- Gives a control wire a place of its own at a contactor's power terminal, so the power lug holds only its own lead.
- Datum: the axis of the terminal's M4 screw, and the underside of the copper contact that it clamps.
- Moulded base: a recess under the contact, 0.8 mm deep and 10.7 mm wide, runs from 4.1 mm inward of the screw to the base's edge, 5.5 mm outward.
- Power lug: begins 7 mm outward of the screw, and its underside lies 1.5 mm below the datum.
- Wire: a standard push-on receptacle for a 4.8 × 0.8 mm tab. It comes from outside, under the lug, its mid-plane 4.5 mm below the datum.
- Current 0.3 A at 240 V; the motor's 27 A must not depend on this part.
- Three per contactor, 9,000 a year.

The control wire has to join the terminal without sharing the lug or carrying motor current. A thin strip under the copper contact does this: the motor current runs through the copper above it.

It is stamped from 0.8 mm brass, the thickness of a standard 4.8 mm tab. That thickness also fills the recess, so the contact still lies flat on the base. Brass bends cleanly to the Z shape and is stiff enough for a receptacle to be pushed on. Tin keeps both joints bright.

The clamped end is 10.5 mm wide in a 10.7 mm recess, whose sides stop it from turning with the screw. Its hole is 4.3 mm. The riser goes down just outside the base's edge, in the space before the lug.

The tab then runs outward under the lug, with 4.5 − 0.4 − 1.5 = 2.6 mm between them for the receptacle. It is 6.5 mm long, and its front corners are cut to lead the receptacle on.

CAD program (build123d, mm):

```python
"""Feed tab. Clamped under a line contact, outside the motor current's path. A control feed pushes on under the lug.
Drawn in the contactor's frame: the screw's axis is at X = -54.5, Y = 0, the copper contact's underside at Z = 19, and outward is -X."""

from math import radians, tan
from build123d import *

SHEET = 1.5
M4_CLOSE = 4.3
SIDES = (1, -1)
BASE_TOP = 19
TAG_T = 0.8
CONTACT_W = 10.5
LINE_SCREW_X = -54.5
FEED_TAB, FEED_Z, FEED_RISER, FEED_HEEL = (4.8, 6.5), 14.5, -61, LINE_SCREW_X + 4  # push-on tab 4.8 x 0.8, IEC 61210
FEED_ROOT = FEED_RISER - 3
CUT = Mode.SUBTRACT
STANDING = (Align.CENTER, Align.CENTER, Align.MIN)


def span(half, middle=0):
    return middle - half, middle + half


def rise(sketch, z, draft=0, mode=Mode.ADD):
    """Extrudes a sketch from z[0] to z[1], up or down, narrowing by the draft."""
    solid = extrude(sketch, abs(z[1] - z[0]), dir=(0, 0, 1), taper=draft, mode=Mode.PRIVATE).solids()
    add([Pos(Z=z[0]) * (s if z[1] > z[0] else s.mirror(Plane.XY)) for s in solid], mode=mode)


def boss(places, d, z, draft=0, mode=Mode.ADD):
    """Round pads of diameter d at z[0]."""
    height = abs(z[1] - z[0])
    radii = [d / 2, d / 2 - height * tan(radians(draft))]
    with Locations(*[(x, y, min(z)) for x, y in places]):
        if draft:
            Cone(*(radii if z[1] > z[0] else radii[::-1]), height, align=STANDING, mode=mode)
        else:
            Cylinder(d / 2, height, align=STANDING, mode=mode)


def holes(places, d, z, draft=0):
    boss(places, d, z, draft, CUT)


def bent(axis, limits, path, t=SHEET, r=None):
    """Sheet between two limits on an axis, bent along a middle line of points on the other two. A third number is that bend's inside radius."""
    plane = {"x": Plane.YZ.offset(min(limits)), "y": Plane.XZ.offset(-max(limits)), "z": Plane.XY.offset(min(limits))}[axis]
    points = [Vector(p[:2]) for p in path]
    ways = [(b - a).normalized() for a, b in zip(points, points[1:])]
    normals = [Vector(-w.Y, w.X) for w in ways]
    mitres = [normals[0], *[(a + b) / (1 + a.dot(b)) for a, b in zip(normals, normals[1:])], normals[-1]]
    inside = [p[2] if len(p) > 2 else r or t for p in path[1:-1]]
    with BuildSketch(plane) as section:
        with BuildLine():
            for side in SIDES:
                here, *corners, last = [p + m * side * t / 2 for p, m in zip(points, mitres)]
                for corner, radius, a, b in zip(corners, inside, ways, ways[1:]):
                    setback = (radius + t * (side * a.cross(b).Z < 0)) * tan(radians(a.get_angle(b) / 2))
                    Line(here, corner - a * setback)
                    here = TangentArc(corner - a * setback, corner + b * setback, tangent=a) @ 1
                Line(here, last)
            for end in (0, -1):
                Line(points[end] + mitres[end] * t / 2, points[end] - mitres[end] * t / 2)
        make_face()
    extrude(section.sketch, abs(limits[1] - limits[0]), dir=plane.z_dir)


def push_on_tabs(root, middles, wide, long, z):
    """Flat tabs that point to -X, their corners cut for a lead-in."""
    with BuildSketch() as plan:
        with Locations(*[(root - long / 2, y) for y in middles]):
            Rectangle(long, wide)
        chamfer(plan.vertices().group_by(Axis.X)[0], wide / 6)
    rise(plan.sketch, z)


(wide, long), high, z = FEED_TAB, BASE_TOP - TAG_T / 2, span(TAG_T / 2, FEED_Z)
with BuildPart() as part:
    bent("y", span(CONTACT_W / 2), [(FEED_ROOT, FEED_Z), (FEED_RISER, FEED_Z), (FEED_RISER, high), (FEED_HEEL, high)], TAG_T)
    push_on_tabs(FEED_ROOT, [0], wide, long, z)
    holes([(LINE_SCREW_X, 0)], M4_CLOSE, span(TAG_T / 2, high))

result = part.part
```
